- One of three upright guides that keep an AGV's lifting frame square while screws lift it by 50 mm.
- Datum: top face of the fixed base plate, frame fully raised.
- Linear ball bushing in the base: 20 mm bore, from 34 below to 8 above the datum.
- Lifting frame: underside 181 above, with a socket 20.04 mm wide and 3 mm deep, and a 9 mm hole through the plate above it.
- A stop washer, 30 mm in diameter with a 9 mm bore, is held on the lower end. It meets the bushing's lower end at full height.
- The floor lies 102 below the datum. The post goes down with the frame.
- Side load: 400 N at the frame.
- Indoors, dusty; 600 a year.

Balls run directly on this post, so its surface must be hard and ground. It is sawn from 20 mm hardened shafting, which needs no further work on its running surface.

The length is 34 + 181 + 3 = 218 mm. Its lower end is then level with the bushing's when the frame is up, and the washer stops the lift there.

Both ends are tapped M8, 15 mm deep, in the soft core under the hard skin. One screw draws the post into the frame's socket, the other holds the washer. Chamfers of 0.5 mm lead it into the bushing.

Taken as a free cantilever from the bushing's top, 400 N x 173 mm on a 20 mm bar gives 88 MPa and 0.4 mm of bending. The other two posts and the stiff frame reduce that.

CAD program (CadQuery, mm):

```python
"""Guide post. z = 0 is its lower end, 34 below the brief's datum when the frame is up; z points up."""

import cadquery as cq

PLATE = 5
PAN_Z = 30
PAN_TOP = PAN_Z + PLATE
WEB_H = 90
DECK_T = 12
BASE_Z = PAN_TOP + WEB_H
BASE_TOP = BASE_Z + DECK_T
GUIDE_D = 20
BUSHING_L = 42
BUSHING_FLANGE = 8
GUIDE_SOCKET = 3
RING_H = 28
POST_THREAD = 15
DISC_T = 10
DISC_TOP = 368
DISC_Z = DISC_TOP - DISC_T
FRAME_TOP = DISC_Z - RING_H
FRAME_Z = FRAME_TOP - DECK_T
GUIDE_END = BASE_TOP + BUSHING_FLANGE - BUSHING_L
GUIDE_L = FRAME_Z + GUIDE_SOCKET - GUIDE_END


def tapped_blind(part, face, d, depth):
    """Threads to a depth, with three pitches of tap drill under them."""
    pitch = {3: 0.5, 4: 0.7, 5: 0.8, 6: 1, 8: 1.25}[d]
    part = part.faces(face).workplane().hole(d, depth)
    return part.faces(face).workplane().hole(round(d - pitch, 1), depth + 3 * pitch)


post = cq.Workplane("XY").circle(GUIDE_D / 2).extrude(GUIDE_L).edges("%CIRCLE").chamfer(0.5)
for end in (">Z", "<Z"):
    post = tapped_blind(post, end, 8, POST_THREAD)

result = post
```
